The shaft guides a motor's rotor and holds it against 55 N of propeller pull; torque bypasses it. Heights are from the motor's mounting face, positive toward the propeller. Bearing inner rings with bores of 5.992 to 6.000 mm lie at 0 to 10 and 40.5 to 45.5; the upper ring is 8.2 mm across. The rotor's hub, bore 5.985 to 5.993 mm, spans 46.5 to 56 with an M3 set screw at 53, and a propeller adapter centres on 6 mm for 2 mm beyond it. Behind the bearings come a 1 mm shim, a DIN 6799 size 5 circlip from -1.75 to -1.05, and a collar with an M3 set screw at -4.5; there is 10 mm of room. The rotor must slide out of its bearings by hand, and rough landings push it back toward them. 5,000 shafts a year.

A rotor that slides out by hand needs a loose journal, and loose inner rings can creep and wear it. The shaft is therefore 100Cr6, turned, hardened and ground.

The journal is 5.99 mm within 0.002, for 0 to 0.012 mm of play. Above it, the 6 mm seat, ground to h5 (5.995 to 6.000 mm), presses into the hub by 0.002 to 0.015 mm, with retaining compound for the loosest pairs, and runs on to 58 as the adapter's pilot.

Between them stands a shoulder 8 mm across and 1 mm thick. The hub is pressed against it, and on rearward pushes it bears on the upper inner ring alone. An undercut below lets the grinding wheel run out.

The hub's screw seats in a turned neck 5.3 mm across, so the shaft fits at any angle. The collar's screw has a flat 0.5 mm deep.

The circlip groove is the thinnest section, 5 mm across: 55 N / 19.6 mm² = 2.8 MPa. The rear end stops at -7.5.

CAD program (CadQuery, mm):

```python
"""Shaft. z = 0 is its rear end; the mounting face lies at z = 7.5."""

import math
import cadquery as cq

BODY_H = 56
MOUNT_Z = 7.5  # the shaft's rear end stands this far out of the mounting face
LEAD_IN = 0.3
STACK_L = 30
STACK_H = 15.5
TUBE_H = STACK_H + STACK_L
BELL_H = 8
HUB_SCREW_H = 5
SHOULDER_H = BODY_H - BELL_H
SHAFT_D = 6  # h5: the seat of the bell, and the pilot for the propeller adapter
JOURNAL_D = SHAFT_D - 0.01  # within 0.002: it slides in bearing bores of 5.992 to 6.000
RIB_D, RIB_T = 8, 1  # the shaft's shoulder: the bell is pressed against it, and it bears on the upper inner ring only
RELIEF_L, RELIEF_DEPTH, RELIEF_R, RELIEF_ANGLE = 1, 0.1, 0.2, 15  # DIN 509 E 0.2 x 0.1
NECK_L, NECK_DEPTH = 2.6, 0.35  # the hub's set screw seats in a turned neck, at any angle of the shaft
STUB = 2
SHAFT_L = MOUNT_Z + BODY_H + STUB
FLAT_DEPTH, FLAT_L = 0.5, 3.6
END_PLAY = 0.05
SHIM_T = 1
GROOVE_D = 5
CLIP_T = 0.7
GROOVE_W = CLIP_T + 0.05
COLLAR_L = 5.5
SHIM_Z = MOUNT_Z - END_PLAY - SHIM_T
CLIP_Z = SHIM_Z - CLIP_T
COLLAR_Z = CLIP_Z - COLLAR_L
COLLAR_SCREW_Z = COLLAR_Z + COLLAR_L / 2
BELL_Z = MOUNT_Z + SHOULDER_H
RIB_Z = MOUNT_Z + TUBE_H
HUB_SCREW_Z = BELL_Z + HUB_SCREW_H
FLAT_R = SHAFT_D / 2 - FLAT_DEPTH
NECK_R = SHAFT_D / 2 - NECK_DEPTH

journal, seat, rib, root = JOURNAL_D / 2, SHAFT_D / 2, RIB_D / 2, JOURNAL_D / 2 - RELIEF_DEPTH
relief, ramp, top = RIB_Z - RELIEF_L, RELIEF_DEPTH / math.tan(math.radians(RELIEF_ANGLE)), RIB_Z + RIB_T
low, high = HUB_SCREW_Z - NECK_L / 2, HUB_SCREW_Z + NECK_L / 2
shaft = (
    cq.Workplane("XZ")
    .moveTo(0, 0)
    .lineTo(journal - LEAD_IN, 0)
    .lineTo(journal, LEAD_IN)
    .lineTo(journal, relief)
    .lineTo(root, relief + ramp)
    .lineTo(root, RIB_Z - RELIEF_R)
    .tangentArcPoint((RELIEF_R, RELIEF_R))
    .lineTo(rib, RIB_Z)
    .lineTo(rib, top)
    .lineTo(seat + RELIEF_R, top)
    .tangentArcPoint((-RELIEF_R, RELIEF_R))
    .lineTo(seat, low - NECK_DEPTH)
    .lineTo(NECK_R, low)
    .lineTo(NECK_R, high)
    .lineTo(seat, high + NECK_DEPTH)
    .lineTo(seat, SHAFT_L - LEAD_IN)
    .lineTo(seat - LEAD_IN, SHAFT_L)
    .lineTo(0, SHAFT_L)
    .close()
    .revolve(360, (0, 0, 0), (0, 1, 0))
)

# Groove to DIN 6799
groove = cq.Workplane("XY").workplane(offset=CLIP_Z).circle(SHAFT_D).circle(GROOVE_D / 2).extrude(GROOVE_W)
shaft = shaft.cut(groove)

# Flat for the collar's set screw
flat = (
    cq.Workplane("XY")
    .box(SHAFT_D, SHAFT_D, FLAT_L, centered=(False, True, True))
    .translate((FLAT_R, 0, COLLAR_SCREW_Z))
)
shaft = shaft.cut(flat)

result = shaft
```
